Growers want to take a wound coil of irrigation tape off the machine in one piece. This sleeve sits on the reel's core, carries the coil and comes off with it.

Datum: the core's axis and the face of the inner reel disc. The core is 152.4 mm across, and the discs stand 126 mm apart. Three driving dogs are fixed to the core at 120° steps. Each is 20 mm wide round the core, 4.8 mm high, and reaches 9 mm from the inner disc. The tape is 100 mm wide, wound centrally, and its end must hold without tools. The reel's clutch slips at 30 N m. Wet, gritty tape. It should not matter which way round the sleeve goes on. 40 a year.

It has to slip off easily with grit about, so I leave 1 mm between sleeve and core all round. The sleeve is 1.9 mm S235 sheet, cut flat by laser and rolled to an inside radius of 77.2 mm. At 125 mm long it has 1 mm of play between the discs.

The dogs drive it through three notches, 20.6 mm wide and 9 mm deep. Both edges have them, so either end can go on first. At 30 N m each dog pushes with about 130 N on a 9 × 1.9 mm edge, some 8 MPa.

Two slots, 104 × 5 mm and 20° apart, hold the tape. Its end goes in through one and out through the other, round the 22 mm bar between them, and the first turns lock it. The slots stop 10.5 mm short of the edges and lie between notches, so the rims stay whole there.

The part in build123d (millimetres):

```python
"""Tape spool."""

import math
from build123d import *

SHEET = 1.9
REEL_GAP = 126
CORE_D = 152.4
TAPE_W = 100
SPOOL_R, SPOOL_W, TAPE_SLOT, TAPE_SLOT_AT, DOG = CORE_D / 2 + 1, REEL_GAP - 1, (TAPE_W + 4, 5), (110, 130), (20, 9)
DOG_AT = (60, 180, 300)
Z = Vector(0, 0, 1)


def polar(r, angle):
    return Vector(r, 0).rotate(Axis.Z, angle)


def sector(r, t, start, end):
    """The section of a rolled strip with inside radius r."""
    inner, outer = ([polar(radius, a) for a in (start, (start + end) / 2, end)] for radius in (r, r + t))
    return Face(Wire([Edge.make_three_point_arc(*outer), Edge.make_line(outer[2], inner[2]), Edge.make_three_point_arc(*inner[::-1]), Edge.make_line(inner[0], outer[0])]))


def spool_cut(angle, width, z, length):
    half = math.degrees(width / 2 / SPOOL_R)
    extrude(Pos(0, 0, z) * sector(SPOOL_R - 1, SHEET + 2, angle - half, angle + half), length, dir=Z, mode=Mode.SUBTRACT)


with BuildPart() as part:  # it slides off the core with its coil
    extrude(sector(SPOOL_R, SHEET, 0.1, 359.9), SPOOL_W, dir=Z)
    for angle in TAPE_SLOT_AT:  # the tape's end is buckled through these
        spool_cut(angle, TAPE_SLOT[1], (SPOOL_W - TAPE_SLOT[0]) / 2, TAPE_SLOT[0])
    for z in (0, SPOOL_W - DOG[1]):  # either edge takes the dogs
        for angle in DOG_AT:
            spool_cut(angle, DOG[0] + 0.6, z, DOG[1])

result = part.part
```
